- Side wall of a toy rickshaw's cart; it rests on the axle and holds up the roof. The passenger should be visible. 4,000 a year.
- Datum: front face of the cart's front wall and the wall's lower edge; the first figure is back, the second up.
- Floor and seat: notched tabs 14 mm wide and 4 mm thick, centred 37.75 mm back, undersides 3.5 and 28.5 mm up.
- Rear wall: a notched tab 4 mm thick and 12 mm high, from 71.5 to 75.5 mm back, centred 11 mm up.
- Axle: a 6 mm dowel at 35.5 / 15.5 mm, free to turn. About 1 N rests on it here.
- Roof: underside 93.5 mm up, 4 mm thick, with an opening 14.3 mm long and 4.3 mm wide centred 22 mm back.
- A 72 mm wheel turns outside it on the same axle.
- Everything is joined by hand, without glue: rubber O-rings with a 2.5 mm cord, 2.4 mm once stretched, hold the notched tabs.

One panel has to meet floor, seat, rear wall, axle and roof at fixed places. Laser-cut 4 mm plywood puts all five interfaces in one cut, with no drilling.

The slots are 0.3 mm over their tabs. The axle hole is 6.5 mm, so the dowel turns freely, and 4.6 mm of wood remains between it and the floor's slot.

The panel is 85 mm long and 93.5 mm high. A large window opens the upper part so that the doll can be seen. Its lower edge arches over the axle with a 40 mm radius, which roughly follows the wheel and keeps solid wood round the seat's slot. The posts left beside it are 13.5 mm wide in front and 11.5 mm behind, with a 9.5 mm rail on top.

A notched tab on the top edge passes through the roof and takes a rubber ring.

The model, in CadQuery:

```python
"""Cart side."""

import cadquery as cq

T = 4
PLAY = 0.3  # a slot over its tab, in length and in width
TAB_L = 8.6  # from the shoulder to the tip
TAB_LEAD = 1  # lead-in at the tip
NOTCH = 1.5  # depth of the ring's notches
GROOVE = 1.9  # from the panel to the tab's head: it squeezes the ring by 12 to 29% on plywood of 3.8 to 4.2
UNDERCUT = 0.3  # the notches start inside the panel, so that the ring bears on the panel
BODY_TAB = 12
CART_TAB = 14
DECK_L = 67.5
DECK_Y = T + DECK_L / 2
FLOOR_Z, SEAT_Z = 3.5, 28.5  # undersides
BACK_Y, BACK_TAB_Z = T + DECK_L, 11  # the backrest's front face; its tabs lie behind the wheels
SIDE_FRONT, SIDE_L, SIDE_H, SIDE_R = -3, 85, 93.5, 40
PANE_FRONT, PANE_BACK, PANE_TOP, PANE_R = 10.5, 70.5, 84, 36
ARCH_R, ARCH_TOP = 40, 49
ROOF_Y = 22
AXLE_Y = 35.5
AXLE_Z = 15.5
RUNNING_D = 6.5  # for the axle, in wheels and cart sides


def tab(width):
    """A tab along +y from its shoulder, notched for a ring beyond the panel that it passes."""
    edge, neck = width / 2, width / 2 - NOTCH
    half = [(edge, 0), (edge, T - UNDERCUT), (neck, T - UNDERCUT), (neck, T + GROOVE), (edge, T + GROOVE), (edge, TAB_L - TAB_LEAD), (edge - TAB_LEAD, TAB_L)]
    return cq.Workplane("XY").polyline(half + [(-x, y) for x, y in reversed(half)]).close().extrude(T)


# window over the wheel arch
pane = (
    cq.Workplane("XY")
    .moveTo((PANE_FRONT + PANE_BACK) / 2, (AXLE_Z + PANE_TOP) / 2)
    .rect(PANE_BACK - PANE_FRONT, PANE_TOP - AXLE_Z)
    .extrude(T)
    .cut(cq.Workplane("XY").moveTo(AXLE_Y, ARCH_TOP - ARCH_R).circle(ARCH_R).extrude(T))
    .edges("|Z and (not >Y)").fillet(4.5)
    .edges("|Z and >X and >Y").fillet(PANE_R)
    .edges("|Z and <X and >Y").fillet(4)
)

side = (
    cq.Workplane("XY")
    .moveTo(SIDE_FRONT + SIDE_L / 2, SIDE_H / 2)
    .rect(SIDE_L, SIDE_H)
    .extrude(T)
    .edges("|Z and <Y").fillet(7)
    .edges("|Z and >X and >Y").fillet(SIDE_R)
    .edges("|Z and <X and >Y").fillet(5)
    .union(tab(CART_TAB).translate((ROOF_Y, SIDE_H, 0)))
    .pushPoints([(DECK_Y, FLOOR_Z + T / 2), (DECK_Y, SEAT_Z + T / 2)])
    .rect(CART_TAB + PLAY, T + PLAY)
    .cutThruAll()
    .pushPoints([(BACK_Y + T / 2, BACK_TAB_Z)])
    .rect(T + PLAY, BODY_TAB + PLAY)
    .cutThruAll()
    .pushPoints([(AXLE_Y, AXLE_Z)])
    .circle(RUNNING_D / 2)
    .cutThruAll()
    .cut(pane)
)

result = side
```
